On a farm carrier's front hub, a 48-tooth sprocket must sit 21 mm further toward the bed than the hub's own sprocket face, which is the datum. The hub has a pilot 83.9 mm in diameter reaching 14.9 mm past that face and six M8 threads on a 102 mm circle; the sprocket is 5.8 mm thick, with an 84 mm bore and six matching clearance holes. A fixed 50 mm spindle runs through the middle, and a guard sheet stands 35.9 mm from the datum. This part bridges the distance, 600 times a year, and passes up to 910 N m if the other wheel on that side hangs free.

The sprocket has to stay true to the hub, so the spacer centres on both. One side has an 84 mm recess over the hub's pilot; the other has a spigot of 83.92 mm for the sprocket. All of it is turned from S235 hollow bar.

Between its faces the ring is exactly 21 mm thick. The recess is 15.9 mm deep, 1 mm more than the pilot, so the flat faces meet first and take the clamping. The spigot is 7 mm long: it passes through the sprocket and ends 7.9 mm short of the guard sheet.

Six 9 mm holes let long M8 screws run through sprocket and ring into the hub. With no help from friction, 910 N m puts 3 kN on each, and across 21 mm of ring that bends an M8 screw at about 1,200 MPa, more than it can bear. So the clamped faces must carry the torque. At a friction of 0.15 they need 19.8 kN from each screw; class 8.8 gives about 18.6. The screws must therefore be class 10.9, tightened to 36 N m on clean, dry, unpainted faces: about 27 kN each, which holds 1,240 N m. The outside is 118 mm, which leaves 3.5 mm outside the holes. A 70 mm bore clears the spindle by 10 mm all round. Zinc plating keeps the fits free of rust.

The part in CadQuery (millimetres):

```python
"""Sprocket ring. Sets a front wheel's sprocket over into the chain line nearer the bed.

z = 0 is the face that the sprocket lies on; the datum, the hub's sprocket face, is at z = 21. z runs away from the bed.
"""

import cadquery as cq

LEAD_IN = 1
SPIGOT_PLAY = 0.08
HUB_X = 526
SPROCKET_FLANGE, SPROCKET_PCD, SPROCKET_BORE = (120, 12), 102, 84
TOOTH_T = 5.8
FRONT_CHAIN_X, ROW_PITCH = 517, 21
REAR_CHAIN_X = FRONT_CHAIN_X + ROW_PITCH
SPROCKET_FACE = REAR_CHAIN_X + TOOTH_T / 2
CLEAR = {3: 3.4, 4: 4.5, 6: 6.6, 8: 9, 10: 11, 16: 17.5}  # clearance holes


def turned(outline):
    """A closed outline of (radius, z), revolved about z."""
    return cq.Workplane("XZ").polyline(outline).close().revolve(360, (0, 0, 0), (0, 1, 0))


HUB_A0 = SPROCKET_FACE - HUB_X
RING_BORE, RING_SPIGOT = 70, 7  # the spigot ends just past its sprocket, clear of the guard's back
SPROCKET_RING = [((SPROCKET_BORE - SPIGOT_PLAY) / 2 - LEAD_IN, -RING_SPIGOT), ((SPROCKET_BORE - SPIGOT_PLAY) / 2, LEAD_IN - RING_SPIGOT), ((SPROCKET_BORE - SPIGOT_PLAY) / 2, 0), (SPROCKET_FLANGE[0] / 2 - 1, 0), (SPROCKET_FLANGE[0] / 2 - 1, ROW_PITCH),
                 (SPROCKET_BORE / 2 + LEAD_IN, ROW_PITCH), (SPROCKET_BORE / 2, ROW_PITCH - LEAD_IN), (SPROCKET_BORE / 2, ROW_PITCH - HUB_A0 - 1), (RING_BORE / 2, ROW_PITCH - HUB_A0 - 1), (RING_BORE / 2, -RING_SPIGOT)]

screw_holes = cq.Workplane("XY").polarArray(SPROCKET_PCD / 2, 0, 360, 6).circle(CLEAR[8] / 2).extrude(ROW_PITCH)
ring = turned(SPROCKET_RING).cut(screw_holes)

result = ring
```
